Two rollers under a pool-cleaning robot loosen dirt from tile and lead it to the suction slot. Each roller is a core with soft scrubbing pieces slid along it; this is one of ten such pieces on a core.

- Core: a hexagonal tube, 32 mm across flats. It must turn the piece without other fastening.
- Ten pieces share 290 mm between two end flanges of 41 mm diameter.
- The axes lie 35 and 36 mm above the floor; the tips must touch it and yield.
- The arch over each roller has a radius of 39 mm.
- Speeds are 60 and 105 rpm; about 0.4 N m is shared by the ten pieces.
- It must not scratch liner or tile.
- Water is chlorinated or salted, up to 35 °C.
- 100,000 pieces a year.

The piece must grip a hexagon, bend at its tips and live in chlorine, so it is pressed in EPDM as one ring. At 100,000 a year, one short ring repeated along the core needs only small mould cavities.

The bore is a 32 mm hexagon, which carries the torque. The hub is 41 mm across, like the end flanges, and leaves 2 mm of rubber over the hexagon's corners.

Twelve fins reach a radius of 37 mm. That is 1 to 2 mm past the floor, so they wipe it, and 2 mm short of the arch. Each fin thins from about 2.7 mm at the hub to 1.4 mm at the tip, so it bends along its length and not only at the root.

The ring is 28.5 mm long; ten take 285 of the 290 mm. The fins stop 0.75 mm short of each end, which leaves slits between neighbouring rings so that they bend separately.

The model, in build123d:

```python
"""Brush ring."""

import math
from build123d import *

fine_draft = 0.5
brush_r = 37
brush_hub_r = 20.5
fin_count = 12
ring_length = 28.5
fin_slit = 1.5
tube_af = 32


def tan(degrees):
    return math.tan(math.radians(degrees))


def polar(r, degrees):
    return (r * math.cos(math.radians(degrees)), r * math.sin(math.radians(degrees)))


def outline(corners):
    """A flat face through corners (x, y) or (x, y, radius)."""
    points, runs = [Vector(c[0], c[1]) for c in corners], []
    for k, corner in enumerate(corners):
        here = points[k]
        if len(corner) < 3:
            runs.append((here, None, here))
            continue
        back, on = (points[k - 1] - here).normalized(), (points[(k + 1) % len(points)] - here).normalized()
        half = math.radians(back.get_angle(on)) / 2
        leg = corner[2] / math.tan(half)
        runs.append((here + back * leg, here + (back + on).normalized() * (corner[2] / math.sin(half) - corner[2]), here + on * leg))
    edges = []
    for (start, middle, end), following in zip(runs, runs[1:] + runs[:1]):
        if middle is not None:
            edges.append(Edge.make_three_point_arc(start, middle, end))
        if (following[0] - end).length > 1e-6:
            edges.append(Edge.make_line(end, following[0]))
    return Face(Wire(edges))


def hexagon(af):
    return outline([polar(af / math.sqrt(3), 60 * k) for k in range(6)])


def prism(face, z0, z1, angle=0):
    """The face at z0, drawn to z1; it narrows on the way by the draft angle."""
    solid = Solid.extrude(face.moved(Pos(0, 0, z0)), (0, 0, z1 - z0))
    if not angle:
        return solid
    walls = [f for f in solid.faces() if abs(f.normal_at().Z) < 0.5]
    return solid.draft(walls, Plane((0, 0, z0), z_dir=(0, 0, z1 - z0)), angle)


def peg(at, d, z0, z1, angle=fine_draft, lead=0):
    """A round boss or hole, d across at z0, that narrows toward z1, where it may end in a lead-in chamfer."""
    start, length = Plane((at[0], at[1], z0), x_dir=(1, 0, 0), z_dir=(0, 0, z1 - z0)), abs(z1 - z0)
    tip = d / 2 - length * tan(angle)
    if lead:
        return turned([(0, 0), (d / 2, 0), (tip + lead * tan(angle), length - lead), (tip - lead, length), (0, length)]).moved(start.location)
    return Solid.make_cone(d / 2, tip, length, start) if angle else Solid.make_cylinder(d / 2, length, start)


def turned(profile):
    """A half section (r, z), revolved about Z."""
    return Solid.revolve(outline(profile).moved(Plane.XZ.location), 360, Axis.Z)


def around(solid, count, start=0):
    return [solid.rotate(Axis.Z, start + 360 * k / count) for k in range(count)]


def cut(*solids):
    add(list(solids), mode=Mode.SUBTRACT)


fin = prism(outline([(brush_hub_r - 1, -1.4), (brush_r, -0.7), (brush_r, 0.7), (brush_hub_r - 1, 1.4)]), fin_slit / 2, ring_length - fin_slit / 2)
with BuildPart() as ring:
    add(peg((0, 0), 2 * brush_hub_r, 0, ring_length, 0))
    add(around(fin, fin_count, 15))
    cut(prism(hexagon(tube_af), -1, ring_length + 1))

result = ring.part
```
